- Keeps rain from running down round a battery plug into the electronics below.
- Datum: the plug's centre, on the upper face of a flat plastic floor.
- The plug is 16 x 48 mm with 2 mm corners and comes up through a hole 0.5 mm larger on every side.
- When seated, the battery's flat underside stands 2.9 mm above the floor.
- The battery weighs 4.72 kg and must still seat under its own weight. It is lifted out and put back often.
- Outdoors, wet at times; 2,000 a year.

The seal has to fill a 2.9 mm gap each time the battery comes down, without holding it up. Soft foam does both.

I cut a ring from 4 mm sheet, so it is squeezed by 27%, enough to follow an uneven underside. Its inner edge is the plug's own outline, so it touches the plug all round and covers the 0.5 mm gap in the floor. The ring is 4.5 mm wide, which leaves 4 mm on the floor to glue.

That gives about 620 mm² of foam. With a grade that pushes back with 30 kPa at this squeeze, the force is 19 N, against the battery's 46 N. A much wider ring would start to carry the pack.

The shape is flat with a constant thickness, so a simple rule die cuts it.

CAD program (build123d, mm):

```python
"""Plug gasket. The plug's centre is at x = -20, y = 0; z = 0 is the floor's upper face."""

import math
from functools import cache
from build123d import *

BATTERY_PLUG = (16, 48, 25)
PLUG_U = -20
PLUG_GASKET = (4.5, 4)


def sin(degrees):
    return math.sin(math.radians(degrees))


def tan(degrees):
    return math.tan(math.radians(degrees))


def outline(plane, corners):
    """A face through corners (x, y) or (x, y, radius)."""
    points, ends = [Vector(c[0], c[1]) for c in corners], []
    for k, corner in enumerate(corners):
        here, radius = points[k], corner[2] if len(corner) > 2 else 0
        back, on = (points[k - 1] - here).normalized(), (points[(k + 1) % len(points)] - here).normalized()
        half = back.get_angle(on) / 2
        ends.append((here + back * radius / tan(half), here + (back + on).normalized() * (radius / sin(half) - radius), here + on * radius / tan(half)) if radius else (here,))
    edges = []
    for k, end in enumerate(ends):
        if len(end) == 3:
            edges.append(Edge.make_three_point_arc(*end))
        edges.append(Edge.make_line(end[-1], ends[(k + 1) % len(ends)][0]))
    return plane.location * Face(Wire(edges))


def oblong(x0, x1, y0, y1, radius=0):
    return [(x0, y0, radius), (x1, y0, radius), (x1, y1, radius), (x0, y1, radius)]


def centred(width, height, radius=0, x=0, y=0):
    return oblong(x - width / 2, x + width / 2, y - height / 2, y + height / 2, radius)


def round_plug(by):
    return centred(BATTERY_PLUG[0] + 2 * by, BATTERY_PLUG[1] + 2 * by, 2 + by, PLUG_U)


@cache
def make_plug_gasket():
    width, thick = PLUG_GASKET
    with BuildPart() as gasket:
        extrude(outline(Plane.XY, round_plug(width)), thick)
        extrude(outline(Plane.XY, round_plug(0)), thick, mode=Mode.SUBTRACT)
    return gasket.part


result = make_plug_gasket()
```
